Your part is one side of a small walking robot's thigh; its counterpart meets it at z = 0. Datum: hip axis on that plane, z outward, distances downward, mm.

Two servos lie inside, axes at 0 and 60, tails facing. Each case spans z ±14, is 20 wide and 39.8 long, with its shaft 10 from one end. Its end face has an M2 thread 20 behind the shaft, and dowel holes, 2.5 across and 3 deep, 13 and 26 behind it, 6 to either side. The M2 × 5 screw has a wafer head, 4 across and 0.6 high. On each shaft turns a 20 mm disc, from z 14.3 to 18.5. Hip and shin pieces sweep past at z 18.5. When the leg is folded, the thigh's front rests under the hip piece's bridge, at about 17, and its back on a 6 mm stub of the shin, at 38.

At the back, a flat lead, 4.5 across z, passes through two grommets at 10.4 and 50.2. Between them it plugs into the backs of both cases, at 18 and 42; the plugs are 8 across z and stand 2.1 proud. Each grommet needs a hole 8.4 × 5.6 in a 2 mm wall, half of it in your part.

Stall torques are 1.5 N m at the hip and 2.2 at the knee, shared with the counterpart. Falls are routine. 10,000 a year.

The servos themselves join the two sides, so the seam needs no screws. Each case sits on two tapered dowels, 17.7 mm apart, and is held by one M2 screw. At knee stall the dowels carry 2.2 / 0.0177 = 124 N, or 62 N on each side of the thigh: 13 MPa in a 2.5 mm pin.

PC-ABS is moulded with 2 mm walls, which the grommets also need. The shell is 16.2 mm deep, 2.3 short of the sweeping pieces. Screw heads lie flush in wells, on 1.5 mm of floor.

Ribs guide each case onto its dowels during assembly. They stop 2.6 mm short of the seam, so the flat lead can run past. Round openings of 20.8 mm clear the turning discs, and two slots at the back take half of each grommet.

At the knee's front the side is cut back and bares the case's corner. Dimples and two lines decorate the front.

The model, in CadQuery:

```python
"""Thigh horn half."""

import math
import cadquery as cq

THIGH = 60
WALL, RIB, DRAFT, RIB_DRAFT, PLAY = 2, 1.1, 1, 0.6, 0.1
LEAD_IN = 0.3
CORNER = WALL / 2
THIGH_OUTLINE = [(12.6, 14.5, 14), (-12.6, 14.5, 14), (-20, -32, 30), (-13, -78, 5), (13, -71.5, 5), (22.5, -55, 4)]
LIMB = 16.2
SERVO_OUTLINE = [(-10, -29.8, 2), (10, -29.8, 2), (10, 10, 7), (-10, 10, 7)]
SERVO_HALF = 14
FACE_SCREW, FACE_DOWELS = [(0, -20)], [(6, -26), (-6, -13)]  # M2 and dowel holes in both end faces of the case
DOWEL = 2.5
DOWEL_LONG = 2.5
HORN_D = 20
FORK = 18.5  # the outer faces of the turning discs, from the seam
SMALL = (4.6, 1.7, 2.4, 4.6, 7)
FLOOR = 1.5
GROMMET = (8.4, 5.6)
THIGH_LEADS = [(-16.6, -10.4, 171), (-17.2, -50.2, 189)]


def rectangle(x0, y0, x1, y1, radius=0.0):
    return [(x0, y0, radius), (x1, y0, radius), (x1, y1, radius), (x0, y1, radius)]


def contour(outline, z=0.0, inset=0.0, least=0.3):
    """Lines and arcs round the corners of an outline, drawn in by inset; least is the smallest radius left."""
    corners = []
    for before, (x, y, r), after in zip(outline[-1:] + outline[:-1], outline, outline[1:] + outline[:1]):
        u = cq.Vector(x - before[0], y - before[1], 0).normalized()
        v = cq.Vector(after[0] - x, after[1] - y, 0).normalized()
        turn = math.atan2(u.cross(v).z, u.dot(v))
        inward = cq.Vector(-(u + v).y, (u + v).x, 0).normalized()
        tip = cq.Vector(x, y, z) + inward * (inset / math.cos(turn / 2))
        r = max(r - inset * math.copysign(1, turn), least) if r else 0
        leg = r * abs(math.tan(turn / 2))
        corners.append((tip - u * leg, tip + inward * math.copysign(r / math.cos(turn / 2) - r, turn), tip + v * leg))
    edges = []
    for (a, b, c), following in zip(corners, corners[1:] + corners[:1]):
        if (a - c).Length > 1e-6:
            edges.append(cq.Edge.makeThreePointArc(a, b, c))
        if (following[0] - c).Length > 1e-6:
            edges.append(cq.Edge.makeLine(c, following[0]))
    return cq.Wire.assembleEdges(edges)


def slope(degrees):
    return math.tan(math.radians(degrees))


def prism(outline, z0, z1, inset=0.0, edge=0.0, draft=DRAFT):
    """An outline drawn from z0 to z1, narrowing by its draft, with the far edge rounded."""
    least = edge + PLAY if edge and inset else 0.3
    near = contour(outline, z0, inset, least)
    far = contour(outline, z1, inset + abs(z1 - z0) * slope(draft), least)
    solid = cq.Workplane(obj=cq.Solid.makeLoft([near, far], True))
    return solid.edges(">Z").fillet(edge) if edge else solid


def pegs(spots, d, z0, z1, draft=RIB_DRAFT):
    """Round pins, d across at z0, that widen toward z1."""
    length = abs(z1 - z0)
    at = cq.Plane(origin=(0, 0, z0), xDir=(0.6, 0.8, 0), normal=(0, 0, z1 - z0))
    peg = cq.Solid.makeCone(d / 2, d / 2 + length * slope(draft), length).moved(cq.Location(at))
    return cq.Workplane("XY").pushPoints(spots).eachpoint(lambda spot: peg.moved(spot))


def rib(x0, y0, x1, y1, tip, root):
    """A rib along a straight line, thickening from its tip to its root."""
    return prism(rectangle(x0, y0, x1 + 0.01, y1 + 0.01), tip, root, -RIB / 2, draft=-RIB_DRAFT)


def cradle(reach=(24, 20, 28), across=(-5.6, -26)):
    """Ribs that guide a servo onto its dowels; they stop short of the parting, where the leads run. reach: sideways, past the head, past the tail."""
    side, head, tail = reach
    ribs = rib(-side, across[0], side, across[0], 2.6, FORK)
    ribs = ribs.union(rib(-side, across[1], side, across[1], 2.6, FORK))
    for x, _ in FACE_DOWELS:
        ribs = ribs.union(rib(x, -tail, x, head, 2.6, FORK))
    return ribs.cut(prism(SERVO_OUTLINE, SERVO_HALF + PLAY, -2, -PLAY, draft=-RIB_DRAFT))


def servo_pads():
    """What a servo's end face is screwed down on."""
    return pegs(FACE_SCREW, SMALL[4], SERVO_HALF, FORK).add(pegs(FACE_DOWELS, SMALL[0], SERVO_HALF, FORK))


def servo_dowels():
    """Tapered pins that seat in the case without play; they take its torque and the body's weight."""
    plain = pegs([(0, 0)], DOWEL, SERVO_HALF, SERVO_HALF - DOWEL_LONG, -RIB_DRAFT)
    dowel = plain.edges("<Z").chamfer(LEAD_IN).val()
    return cq.Workplane("XY").pushPoints(FACE_DOWELS).eachpoint(lambda spot: dowel.moved(spot))


def at_servos(feature):
    """A feature at the hip's servo, and again at the knee's, which is turned round."""
    knee = feature.rotate((0, -THIGH / 2, 0), (0, -THIGH / 2, 1), 180)
    return feature.newObject(feature.vals() + knee.vals())


def notch(x, y, turn, wide=GROMMET[1] + 0.4, high=GROMMET[0] / 2, long=6, draft=3):
    """A slot from the parting plane through a side wall; as it comes, it takes half a grommet."""
    slot = prism(rectangle(-long / 2, -wide / 2, long / 2, wide / 2), -0.3, high, draft=draft)
    return slot.rotate((0, 0, 0), (0, 0, 1), turn).translate((x, y, 0))


def ball(x, y, z, radius):
    return (
        cq.Workplane("XY")
        .sphere(radius)
        .rotate((0, 0, 0), (0, 0, 1), 20)
        .rotate((0, 0, 0), (0, 1, 0), 70)
        .translate((x, y, z))
    )


def thigh_notches():
    """Slots for two grommets at the back, three dimples in front, and two lines and a dot under the kneecap."""
    dimples = [ball(14.67 - 0.1425 * y + out, y, 0, out + 0.8) for y, out in ((-28, 5.5), (-38, 4.5), (-48, 1))]
    leads = [notch(*way) for way in THIGH_LEADS]
    lines = [notch(x, y, -30, 1.8, 12, 1.8) for x, y in ((21.3, -57.8), (19.2, -61.5))]
    return [*leads, *lines, *dimples, ball(16.7, -66.3, 0, 1.1)]


def knee_relief():
    """Bares the servo's corner on each side of the knee."""
    return prism([(0, -THIGH, 0), (-8, -80, 0), (24, -80, 0), (24, -64, 0)], 13, FORK, draft=-3)


def make_thigh_horn_half():  # the halves meet in a seam down the thigh's front
    room = prism(THIGH_OUTLINE, -1, LIMB - WALL, WALL, CORNER)
    room = room.cut(at_servos(cradle().add(servo_pads())))
    part = prism(THIGH_OUTLINE, 0, LIMB, edge=3).cut(room)
    part = part.union(at_servos(servo_dowels()))

    horn_hole = cq.Workplane("XY", origin=(0, 0, SERVO_HALF)).circle((HORN_D + 0.8) / 2).extrude(FORK + 1 - SERVO_HALF)
    part = part.cut(at_servos(horn_hole))

    # wells for the screw heads with a clearance hole in their floor
    seat = SERVO_HALF + FLOOR
    clearance = cq.Workplane("XY", origin=(0, 0, -1)).pushPoints(FACE_SCREW).circle(SMALL[2] / 2).extrude(seat + 2)
    part = part.cut(at_servos(pegs(FACE_SCREW, SMALL[3], seat, LIMB + 1)))
    part = part.cut(at_servos(clearance))

    for tool in [knee_relief(), *thigh_notches()]:
        part = part.cut(tool)
    return part


result = make_thigh_horn_half()
```
